This body links the roll and bend joints of a heavy robot's wrist. Origin where the axes cross; x forward along roll, y along bend.

- Rear: reducer face at x = −262, with a Ø110 recess, 5 deep inside Ø96 and 5.5 outside it, and twelve M10 threads on Ø168 at 30° steps, the first 15° from y. The reducer's case stands still while this body rolls; a lug on it reaches in to radius 99 and forward to x = −259.
- From behind comes a bearing sleeve: flange Ø96 from −267 to −259, seat Ø84.05 to −189, then Ø72. It carries a Ø75 mitre gear to the centre.
- Left: reducer face at y = 52, with a Ø86 spigot 4 long, M12 screws on Ø120 at 30° steps from 15° (none at 165° and 195°) and a Ø8 dowel on that circle, 30° above x.
- Right: a cartridge, Ø48.06, from y = −52 to −29, held without play.

A fork swings ±125°. Its cheeks lie at y = ±56, out to radius 119 on the left (116 where it passes the gauge pin) and 162 on the right, its crosspiece outside radius 79. From x = −80 back to −160, stay within 55 mm above and below. Only the two rubber buffers that end the swing stand higher: Ø20, 4 thick, on M5 studs 5 long, seated at x = −140, z = ±52. An M10x1 gauge pin points at the bend axis from x = −142, y = 70.

Each drive peaks at 3,500 N m. Oil inside; 1,500 a year.

A hollow neck, a flange and a thick round end in one piece call for a cored casting. Ductile iron gives it strength in little room; it is sand cast and milled from three sides.

The Ø75 gear must pass the neck, so the core there is Ø78. The fork leaves 110 mm of height, so the neck is 100 mm outside, which gives 11 mm of wall. As a round tube this neck sees 57 MPa when bent by 3,500 N m and 28 MPa when twisted by it, both low for this iron.

The round end is Ø150 and 104 wide. It clears the fork's cheeks and its crosspiece by 4 mm each.

The rear flange is Ø190 and 27 mm thick, with a milled pilot for the reducer's recess. Its rim is cast at Ø196 and milled from the rear. Left as cast, it would turn only 1 mm inside the lug on the reducer's case, a gap that a sand casting's tolerance can use up; milled, it clears the lug by 4 mm. The left face has a Ø86 recess and ten M12 threads 22 deep. The cartridge's bore is Ø48, so the fit has 0.06 mm of interference. A small lug beside the neck holds the gauge pin. Filler and drain enter from above and below.

The part in build123d (millimetres):

```python
"""Wrist body."""

import math
from bisect import bisect
from functools import cache
from itertools import accumulate
from typing import NamedTuple
from build123d import *

class Seat(NamedTuple):
    """A round recess, bore or face, milled from `side` between two levels. `free` is the diameter that is already open."""

    name: str
    side: str
    centre: tuple
    d: float
    top: float
    floor: float
    free: float = 0
    lead: float = 0  # lead-in chamfer of a fit
    solid: bool = False  # cut from the solid, not from a cast recess


class Track(NamedTuple):
    """A milled land or slot, `d` wide along a line of points."""

    name: str
    side: str
    points: list
    d: float
    top: float
    floor: float


class Sector(NamedTuple):
    """A part of a round rim, milled to `d` between two angles."""

    name: str
    side: str
    centre: tuple
    d: float
    angles: tuple
    top: float
    floor: float


class Undercut(NamedTuple):
    """A closed groove in a bore, which is `mouth` across."""

    name: str
    side: str
    centre: tuple
    d: float
    top: float
    floor: float
    mouth: float


class Holes(NamedTuple):
    """Like holes from `side`: drilled, tapped or reamed."""

    name: str
    side: str
    points: list
    d: float
    top: float
    depth: float
    kind: str = "drill"  # or tap, ream, flat
    through: bool = False
    pitch: float = 0


class Reducer(NamedTuple):
    """A cycloidal reducer along z, from the back of its case (0) to the face of its carrier."""

    body: float
    case_length: float
    flange: float
    flange_from: float
    flange_to: float
    carrier: float
    length: float
    hollow: float
    case_screws: tuple  # thread, pitch circle, count
    carrier_screws: tuple
    ratio: float
    face_ring: tuple = ()  # centre and mean diameter of the O-ring in the carrier's face
    ports: tuple = ()  # oil holes in that face


def outward(side):
    return 1 if side[0] == "+" else -1


def spigot(d):
    """A pilot in a bore of d, H7/h6."""
    return d - (0.04 if d > 100 else 0.03)


def polar(r, angle, centre=(0, 0)):
    return (centre[0] + r * math.cos(math.radians(angle)), centre[1] + r * math.sin(math.radians(angle)))


def circle_of(screws, centre=(0, 0), half_step=True):
    _, pitch_circle, count = screws
    return [polar(pitch_circle / 2, 360 / count * (k + half_step / 2), centre) for k in range(count)]


def turned_by(points, angle):
    return [polar(math.hypot(u, v), math.degrees(math.atan2(v, u)) + angle) for u, v in points]


def gauge_land(side, angle, radius, level, centre=(0, 0)):
    """The milled end of the lug on which a gauge cartridge shoulders."""
    path = turned_by(both_sides([(radius + GAUGE_REACH + END_MILL / 2, GAUGE_LUG / 2 + 2)]), angle)
    return Track("land of the gauge cartridge", side, [(centre[0] + u, centre[1] + v) for u, v in path], END_MILL, *(level + way * outward(side) * GAUGE_LUG / 2 for way in (1, -1)))


def both_sides(points):
    """The points, and their mirror images in the first axis, as one outline."""
    return [*points, *[(u, -v) for u, v in reversed(points)]]


GAUGE_THREAD, GAUGE_REACH, GAUGE_LUG = (10, 1), 26, 22  # its lug is milled so far from the notched face, which is milled too, and is so wide
O = (0, 0)
STOCK = 3  # on cast faces that are machined
DRAFT = 2
END_MILL = 20
PITCH = {3: 0.5, 4: 0.7, 5: 0.8, 6: 1, 8: 1.25, 10: 1.5, 12: 1.75, 16: 2, 20: 2.5, 24: 3, 75: 2}
TAP_DRILL = {3: 2.5, 4: 3.3, 5: 4.2, 6: 5, 8: 6.8, 10: 8.5, 12: 10.2, 16: 14, 20: 17.5, 24: 21}
CLEAR = {3: 3.4, 4: 4.5, 5: 5.5, 6: 6.6, 8: 9, 10: 11, 12: 13.5, 16: 17.5, 20: 22, 24: 25}
OIL_PLUG = (16, 1.5)  # M16x1.5: DIN 908 on flat lands, DIN 906 elsewhere
DRAIN_1 = (125, 0)
REDUCER_1 = Reducer(420, 146, 480, 70, 100, 380, 157, 162, (12, 452, 24), (16, 320, 16), 35, (DRAIN_1, 21), (DRAIN_1,))
REDUCER_4 = Reducer(236, 56, 236, 0, 30, 190, 72, 58, (10, 214, 12), (10, 168, 12), 51, (O, 133))
REDUCER_5 = Reducer(186, 68, 232, 18, 38, 150, 74, 38, (8, 208, 12), (12, 120, 12), 53, (O, 141))
GAUGE_1 = 232  # height of its pin
LINK_HUB_2 = 436
GAUGE_2 = (-125, LINK_HUB_2 / 2 - 5, -137)  # angle, radius of the notched face, level
LINK_HUB_3 = 330
GAUGE_3 = (17.5, LINK_HUB_3 / 2 - 5, -149)
CASE_FRONT = -334
BODY_BACK = CASE_FRONT + REDUCER_4.length
BODY_FLANGE, BODY_FLANGE_FRONT, BODY_PILOT, BODY_LAND = 196, -235, 110, 144
BODY_RIM = BODY_FLANGE - 2 * STOCK  # the flange is cast at BODY_FLANGE, and milled to this
NECK = [  # x, y from, y to, z from, z to, fullness, parting
    (-245, -66, 66, -66, 66, 2, 0),
    (-205, -62, 62, -62, 62, 2.1, 0),
    (-160, -54, 54, -53, 53, 2.4, 0),
    (-115, -50, 50, -50, 50, 2.8, 0),
    (-30, -50, 50, -50, 50, 3, 0),
]
TONGUE_D, TONGUE_HALF, NECK_BORE, BEVEL_ROOM = 150, 52, 78, 86
WRIST_BUFFER, WRIST_BUFFER_AT, WRIST_BUFFER_SEAT = (20, 4), (-140, 0), 52  # the buffers of axis 5
TONGUE_PLUG = (0, -12)
GAUGE_4, GAUGE_5 = (0, REDUCER_4.length - 7), (180, REDUCER_5.flange / 2, 70)
SLEEVE_FLANGE, SLEEVE_PILOT, SLEEVE_SEAT = 96, 84, (BODY_BACK + 3, BODY_BACK + 73)
CARTRIDGE_SEAT = 48
TONGUE_PIN, TONGUE_DOWEL_ANGLE = (8, 16, 9), 30
TONGUE_SCREWS = [p for p in circle_of(REDUCER_5.carrier_screws) if p[0] > -50]  # none over the neck's bore
TONGUE_DOWEL = polar(REDUCER_5.carrier_screws[1] / 2, TONGUE_DOWEL_ANGLE)
BODY_CUTS = [
    Seat("face for reducer 5", "+Y", O, TONGUE_D + 10, TONGUE_HALF + STOCK, TONGUE_HALF, BEVEL_ROOM - 8),
    Seat("pilot of reducer 5", "+Y", O, BEVEL_ROOM, TONGUE_HALF, TONGUE_HALF - 6, BEVEL_ROOM - 8, 0.5),
    gauge_land("+Y", *GAUGE_5),
    Holes("carrier screws 5", "+Y", TONGUE_SCREWS, 12, TONGUE_HALF, 22, "tap"),
    Holes("dowel", "+Y", [TONGUE_DOWEL], TONGUE_PIN[0], TONGUE_HALF, TONGUE_PIN[1] - TONGUE_PIN[2] + 1, "ream"),
    Seat("face for the cartridge", "-Y", O, TONGUE_D + 10, -TONGUE_HALF - STOCK, -TONGUE_HALF, CARTRIDGE_SEAT - 2 * STOCK),
    Seat("seat of the cartridge", "-Y", O, CARTRIDGE_SEAT, -TONGUE_HALF, -25, CARTRIDGE_SEAT - 2 * STOCK, 0.5),
    Seat("end of the pilot", "-X", O, BODY_FLANGE + 10, BODY_BACK - 5 - STOCK, BODY_BACK - 5, NECK_BORE - 2),
    Seat("recess for the sleeve", "-X", O, SLEEVE_FLANGE + 1, BODY_BACK - 5, SLEEVE_SEAT[0], NECK_BORE - 2, solid=True),
    Seat("seat of the sleeve", "-X", O, SLEEVE_PILOT, SLEEVE_SEAT[0], SLEEVE_SEAT[1] + 2, NECK_BORE - 2, 1),
    Holes("carrier screws 4", "-X", circle_of(REDUCER_4.carrier_screws), CLEAR[10], BODY_BACK - 5, BODY_FLANGE_FRONT - BODY_BACK + 5 + STOCK, through=True),
]
BODY_JIG = [Holes("buffer", side, [WRIST_BUFFER_AT], 5, outward(side) * WRIST_BUFFER_SEAT, 6.5, "tap") for side in ("+Z", "-Z")]
BODY_JIG += [Holes("filler and drain", side, [TONGUE_PLUG], OIL_PLUG[0], outward(side) * TONGUE_D / 2, (TONGUE_D - BEVEL_ROOM) / 2 + STOCK + 1, "tap", True, OIL_PLUG[1]) for side in ("+Z", "-Z")]
GAUGE_HOLE = [Holes("gauge cartridge", "+Z", [O], GAUGE_THREAD[0], GAUGE_REACH, GAUGE_REACH - 4, "tap", True, GAUGE_THREAD[1])]
ACROSS = {"X": Plane.YZ, "Y": Plane.XZ, "Z": Plane.XY}
ALONG = {"X": Vector(1, 0, 0), "Y": Vector(0, 1, 0), "Z": Vector(0, 0, 1)}
CUT = Mode.SUBTRACT


def spot(axis, centre, level):
    return ACROSS[axis].from_local_coords(centre) + ALONG[axis] * level


def level_plane(axis, level):
    return Plane(ALONG[axis] * level, ACROSS[axis].x_dir, ACROSS[axis].z_dir)


def on(side, centre=O, level=0, turn=0):
    """A place whose z looks out of that side."""
    axis = side[1]
    return Plane(spot(axis, centre, level), ACROSS[axis].x_dir, ALONG[axis] * outward(side)).location * Rot(0, 0, turn)


def gauge_place(k, centre=O):
    """The zero notch of axis k; z looks toward the cartridge."""
    if k == 1:
        return on("+Y", (0, GAUGE_1), REDUCER_1.body / 2)
    if k == 4:
        return on("+Y", GAUGE_4, REDUCER_4.carrier / 2)
    angle, radius, level = {2: GAUGE_2, 3: GAUGE_3, 5: GAUGE_5}[k]
    return Pos(spot("Y", centre, level)) * Rot(0, -angle, 0) * Pos(radius, 0, 0) * on("+X")


def outline(points, radius=0):
    with BuildSketch() as sketch:
        clockwise = sum(a[0] * b[1] - a[1] * b[0] for a, b in zip(points, [*points[1:], points[0]])) < 0
        Polygon(*(points[::-1] if clockwise else points), align=None)
        if radius:
            fillet(sketch.vertices(), radius)
    return sketch.sketch


def discs(points, d):
    with BuildSketch() as sketch:
        with Locations(*points):
            Circle(d / 2)
    return sketch.sketch


def band(points, width):
    with BuildSketch() as sketch:
        for a, b in zip(points, points[1:]):
            with Locations(((a[0] + b[0]) / 2, (a[1] + b[1]) / 2)):
                SlotCenterToCenter(math.dist(a, b), width, rotation=math.degrees(math.atan2(b[1] - a[1], b[0] - a[0])))
    return sketch.sketch


def bent_band(centre, radius, angles, width):
    with BuildSketch() as sketch:
        with BuildLine(mode=Mode.PRIVATE) as middle:
            CenterArc(centre, radius, angles[0], angles[1] - angles[0])
        SlotArc(middle.wire(), width)
    return sketch.sketch


def pad(axis, sketch, a, b, mode=Mode.ADD):
    """Extrudes a sketch from level a to level b."""
    return extrude(level_plane(axis, min(a, b)) * sketch, abs(b - a), ALONG[axis], mode=mode)


def cone(axis, centre, d_a, d_b, a, b):
    plane = Plane(spot(axis, centre, a), x_dir=ACROSS[axis].from_local_coords(polar(1, 37)), z_dir=ALONG[axis] * (b - a))
    return Solid.make_cylinder(d_a / 2, abs(b - a), plane) if d_a == d_b else Solid.make_cone(d_a / 2, d_b / 2, abs(b - a), plane)


def boss(axis, centre, d, root, tip, mode=Mode.ADD):
    """A round boss with draft, d across at its tip."""
    add(cone(axis, centre, d + 2 * abs(tip - root) * math.tan(math.radians(DRAFT)), d, root, tip), mode=mode)


def spun(axis, points, blend=0, mode=Mode.ADD):
    """Revolves (radius, level) points; `blend` rounds all corners but the first two and the last."""
    with BuildSketch() as sketch:
        add(outline(points))
        if blend:
            fillet([v for v in sketch.vertices() if any(math.dist((v.X, v.Y), p) < 1e-6 for p in points[2:-1])], blend)
    radial = ACROSS[axis].from_local_coords(polar(1, -100))
    return revolve(Plane(O, radial, radial.cross(ALONG[axis])) * sketch.sketch, Axis(O, ALONG[axis]), mode=mode)


def pilot_drill(holes):
    """Diameter and depth of the drilled hole that comes first."""
    if holes.kind == "tap":
        pitch = holes.pitch or PITCH[holes.d]
        return (holes.d - holes.pitch if holes.pitch else TAP_DRILL[holes.d]), holes.depth + (4 if holes.through else 3) * pitch
    if holes.kind == "ream":
        return holes.d - (0.3 if holes.d > 5 else 0.1), holes.depth + 2
    return holes.d, holes.depth + holes.through


def full_depth(holes):
    """How deep the hole has its full diameter."""
    return holes.depth + holes.through * (2 * (holes.pitch or PITCH[holes.d]) if holes.kind == "tap" else 1)


def machine(cuts, place=Location()):
    """Takes seats, lands and holes out of the piece that is being built."""
    seats, holes = [], []
    for cut in cuts:
        axis, out = cut.side[1], outward(cut.side)
        if isinstance(cut, Track):
            seats.append(pad(axis, band(cut.points, cut.d), cut.top + out * 0.5, cut.floor, Mode.PRIVATE))
        elif isinstance(cut, Sector):
            seats.append(pad(axis, bent_band(cut.centre, (cut.d + END_MILL) / 2, cut.angles, END_MILL), cut.top + out * 0.5, cut.floor, Mode.PRIVATE))
        elif isinstance(cut, Undercut):
            seats.append(pad(axis, discs([cut.centre], cut.d), cut.top, cut.floor, Mode.PRIVATE))
        elif isinstance(cut, Seat):
            r, depth = cut.d / 2, abs(cut.top - cut.floor)
            mouth = [(r + cut.lead + 0.5, 0.5), (r, -cut.lead)] if cut.lead else [(r, 0.5)]
            seat = spun(axis, [(r, out * z) for r, z in [(0, 0.5), *mouth, (r, -depth), (0, -depth)]], mode=Mode.PRIVATE)
            seats.append(Pos(spot(axis, cut.centre, cut.top)) * seat)
        else:
            drill, depth = pilot_drill(cut)
            point = 0 if cut.kind == "flat" else drill / 2 / math.tan(math.radians(59))
            shape = [(0, 0.5), (cut.d / 2, 0.5), (cut.d / 2, -full_depth(cut)), (drill / 2, -full_depth(cut)), (drill / 2, -depth), (0, -depth - point)]
            hole = spun(axis, [(r, out * z) for r, z in dict.fromkeys(shape)], mode=Mode.PRIVATE)
            holes += [Pos(spot(axis, p, cut.top)) * hole for p in cut.points]
    for tools in (seats, holes):
        if tools:
            add([place * tool for tool in tools], mode=CUT)


def cross_section(x, y0, y1, z0, z1, n, mid, slope):
    """The outline at x: y0 to y1 wide at height mid, z0 to z1 high; n is its fullness. Both halves lean in by the draft."""
    y, half, edges = (y0 + y1) / 2, (y1 - y0) / 2, []
    for high, power in zip((z1 - mid, z0 - mid), n):
        lean = min(slope * abs(high), 0.6 * half)
        turns = [k * math.pi / 400 for k in range(401)]
        rise = [abs(math.sin(t)) ** (2 / power) if 0 < k < 400 else 0 for k, t in enumerate(turns)]
        fine = [Vector(x, y + (half - lean * r) * math.copysign(abs(math.cos(t)) ** (2 / power), math.cos(t)), mid + high * r) for t, r in zip(turns, rise)]
        run = [0, *accumulate((b - a).length for a, b in zip(fine, fine[1:]))]
        spots = [(bisect(run, s := run[-1] * k / 12) - 1, s) for k in range(1, 12)]
        points = [fine[0], *(fine[i] + (fine[i + 1] - fine[i]) * ((s - run[i]) / (run[i + 1] - run[i])) for i, s in spots), fine[-1]]
        ways = [Vector(0, -lean, way * high).normalized() * (run[-1] / 12) for way in (1, -1)]
        edges.append(Edge.make_spline(points, ways, parameters=list(range(13)), scale=False))
    return Wire(edges)


def even(rows, count=24):
    """Rows at even steps, on curves that pass through the given ones and never overshoot them."""
    flat = [(*r[:5], *(r[5] if isinstance(r[5], tuple) else (r[5], r[5])), r[6]) for r in rows]
    steps = [math.hypot(b[0] - a[0], max(abs(v - u) for u, v in zip(a[1:5], b[1:5]))) for a, b in zip(flat, flat[1:])]
    rates = [[(v - u) / h for u, v in zip(a, b)] for a, b, h in zip(flat, flat[1:], steps)]
    slopes = [rates[0], *([2 * p * q / (p + q) if p * q > 0 else 0 for p, q in zip(a, b)] for a, b in zip(rates, rates[1:])), rates[-1]]
    out = []
    for i in range(count):
        s, k = i * sum(steps) / (count - 1), 0
        while k < len(steps) - 1 and s > steps[k]:
            s, k = s - steps[k], k + 1
        t, h = s / steps[k], steps[k]
        r = [(1 + 2 * t) * (1 - t) ** 2 * a + t * (1 - t) ** 2 * h * p + t * t * (3 - 2 * t) * b + t * t * (t - 1) * h * q for a, b, p, q in zip(flat[k], flat[k + 1], slopes[k], slopes[k + 1])]
        out.append((*r[:5], (r[5], r[6]), r[7]))
    return out


def slant(rows, k, i):
    """How much longer a flank is than the way along the body."""
    a, b = rows[max(k - 1, 0)], rows[min(k + 1, len(rows) - 1)]
    return min(math.hypot(1, (b[i] - a[i]) / (b[0] - a[0])), 4)


def less_wall(rows, wall):
    return [(r[0], *(r[i] + wall * slant(rows, k, i) * (1 if i % 2 else -1) for i in range(1, 5)), *r[5:]) for k, r in enumerate(rows)]


def flowing(rows, plane, wall=0):
    """A smooth solid along the plane's x through the rows, or a wall under them."""
    rows, slope = even(less_wall(rows, wall)), math.tan(math.radians(DRAFT))
    return Solid.make_loft([plane * cross_section(*r, slope * max(slant(rows, k, 1), slant(rows, k, 2))) for k, r in enumerate(rows)])


@cache
def wrist_body_skin():
    with BuildPart() as skin:
        pad("X", discs([O], BODY_FLANGE), BODY_BACK - 5 - STOCK, BODY_FLANGE_FRONT + 9)
        pad("Y", outline([*both_sides([(BODY_FLANGE_FRONT + STOCK, 100), (BODY_BACK - 20, 100)]), (BODY_FLANGE_FRONT + STOCK + 3, 0)]), -100, 100, Mode.INTERSECT)  # draft
        add(flowing(NECK, Plane.XY))
        pad("Y", discs([O], TONGUE_D), -TONGUE_HALF - STOCK, TONGUE_HALF + STOCK)
        for side in (1, -1):
            boss("Z", WRIST_BUFFER_AT, WRIST_BUFFER[0] + 2, side * 44, side * WRIST_BUFFER_SEAT)
        _, radius, level = GAUGE_5
        pad("X", outline([(44, -14), (level + 9, -11), (level + 11, 0), (level + 9, 11), (44, 14)], 2), -radius - 4, -radius - GAUGE_REACH - STOCK)
    return skin.part


@cache
def wrist_body_core():
    with BuildPart() as core:
        pad("X", discs([O], NECK_BORE), BODY_BACK - 20, -21)
        pad("Y", discs([O], BEVEL_ROOM - 2 * STOCK), -28, TONGUE_HALF + 10)
        pad("Y", discs([O], CARTRIDGE_SEAT - 2 * STOCK), -TONGUE_HALF - 10, 0)
    return core.part


with BuildPart() as body:
    add(wrist_body_skin())
    add(wrist_body_core(), mode=CUT)
    machine(BODY_CUTS + BODY_JIG)
    machine(GAUGE_HOLE, gauge_place(5))
    pad("X", discs([O], BODY_FLANGE + 10) - discs([O], spigot(BODY_PILOT)), BODY_BACK - 10, BODY_BACK, CUT)
    pad("X", discs([O], BODY_FLANGE + 10) - discs([O], BODY_RIM), BODY_BACK - 10, BODY_FLANGE_FRONT + 10, CUT)  # the rim clears the lug on the reducer's case
    pad("X", discs([O], BODY_FLANGE + 10) - discs([O], BODY_LAND), BODY_FLANGE_FRONT, BODY_FLANGE_FRONT + 10, CUT)  # land for the screw heads

result = body.part
```
